- Joins two AAA cells in series at one end of a remote's battery compartment. No lead is attached.
- The cells lie side by side, axes 11 mm apart and 5.15 mm below the compartment's roof. One presents its plus pole; the other is met by a 4 mm coil spring soldered to this part.
- The compartment is 22 mm wide inside and 10.7 mm deep from roof to door.
- Two slots, 3.4 x 0.6 mm, pass through the 1.5 mm roof along the end wall, one over each cell.
- Load: 3.7 N from each cell, 40 mA.
- It must stay put when the cells are changed.
- 100,000 a year.

One strip across both poles replaces two contacts and a wire. It is 20.4 mm wide, which leaves 0.8 mm to each side wall, and 10 mm high, which leaves 0.7 mm to the door.

Two tabs, 11 mm apart, go up through the slots and are bent over by 70 degrees behind the roof. With two of them the strip cannot swing when a cell is levered out. Each is 3.2 mm wide, with 0.1 mm of play a side in its slot.

The end wall takes the cells' push, so 0.4 mm of brass C260 is stiff enough. It is soft enough to bend at a 0.4 mm radius, and its nickel plating takes the spring's solder. The outline is a plain blank with rounded corners, made in one stamping tool.

CAD program (CadQuery, mm):

```python
"""Link contact."""

import math
import cadquery as cq

AAA_PITCH = 11
BOX_WALL = 1.5
CONTACT_T, CONTACT_W, CONTACT_H, CONTACT_TAB = 0.4, 9.4, 10, (3.2, 5.5)
TAB_BEND = 70
TAB_R = 0.4


def tab_end(r, along=0):
    """The (y, z) point at radius r where the bend ends, or further along the bent tab."""
    a = math.radians(TAB_BEND)
    return (
        BOX_WALL + r * math.sin(a) + along * math.cos(a),
        -TAB_R + r * math.cos(a) - along * math.sin(a),
    )


def mid_bend(r):
    """The (y, z) point at radius r halfway round the bend."""
    a = math.radians(TAB_BEND / 2)
    return BOX_WALL + r * math.sin(a), -TAB_R + r * math.cos(a)


allowance = math.radians(TAB_BEND) * (TAB_R + CONTACT_T / 2)
end_length = CONTACT_TAB[1] - BOX_WALL - allowance
outer_r = TAB_R + CONTACT_T

plate = (
    cq.Workplane("XY")
    .box(AAA_PITCH + CONTACT_W, CONTACT_H, CONTACT_T, centered=(True, False, False))
    .translate((0, -CONTACT_H, 0))
    .edges("|Z")
    .fillet(0.5)
)

# side profile of a bent tab, with its tip rounded
tab = (
    cq.Workplane("YZ", origin=(AAA_PITCH / 2, 0, 0))
    .moveTo(0, 0)
    .lineTo(BOX_WALL, 0)
    .threePointArc(mid_bend(TAB_R), tab_end(TAB_R))
    .lineTo(*tab_end(TAB_R, end_length))
    .lineTo(*tab_end(outer_r, end_length))
    .lineTo(*tab_end(outer_r))
    .threePointArc(mid_bend(outer_r), (BOX_WALL, CONTACT_T))
    .lineTo(0, CONTACT_T)
    .close()
    .extrude(CONTACT_TAB[0] / 2, both=True)
    .faces("<Z")
    .edges("not |X")
    .fillet(0.5)
)

# the inner corners at the roots of the tabs
root_x = (AAA_PITCH + CONTACT_TAB[0]) / 2 + 0.1
result = (
    plate.union(tab)
    .union(tab.mirror("YZ"))
    .edges("|Z")
    .edges(cq.selectors.BoxSelector((-root_x - 1, -0.05, -0.1), (root_x + 1, 0.05, CONTACT_T + 0.1)))
    .fillet(0.2)
)
```
